A wire latch lever on a garden wagon needs a soft end, something for a gloved thumb to find and to keep metal from knocking on painted metal. There are four levers per wagon, so 120,000 a year.

The lever's end is straight 5.4 mm zinc-plated wire for 29 mm, finishing in a head 6.2 mm across and 1.5 mm long. In the closed position the wire slopes 18 degrees toward a flat painted post, and the centre of its tip is 4.7 mm from the post's face. Your piece should be what the lever rests on there.

It goes on by hand on the assembly line, without glue, and must stay on through years of rain, sun and tugging.

A closed cap in TPE does both jobs: soft to the thumb and soft against paint. The bore is 5 mm, so it stretches 0.4 mm over the wire and more over the 6.2 mm head, which then sits in a pocket of its own making and resists a pull. No glue is needed.

The outside is 9 mm. Its 4.5 mm radius nearly fills the 4.7 mm between wire tip and post, so the lever comes to rest on the sleeve and the wire never reaches the paint. The wall is 2 mm all round.

It covers 24 mm of the 29 mm straight, keeping clear of the bend, and ends in a 1.5 mm floor with a 1.5 mm rounded edge where it meets the post. It is injection moulded on a plain core pin, and the soft material lets it strip off.

The part in FreeCAD (millimetres):

```python
"""Sleeve."""

import FreeCAD as App
import Part
from FreeCAD import Vector

SLEEVE_D, SLEEVE_L, SLEEVE_END, SLEEVE_BORE = 9, 24, 1.5, 5

body = Part.makeCylinder(SLEEVE_D / 2, SLEEVE_L + SLEEVE_END, Vector(0, 0, -SLEEVE_END))
bottom_edges = [e for e in body.Edges if e.CenterOfMass.z < 0]
body = body.makeFillet(SLEEVE_END, bottom_edges)

bore = Part.makeCylinder(SLEEVE_BORE / 2, SLEEVE_L)
sleeve = body.cut(bore)

result = sleeve
Part.show(result)
```
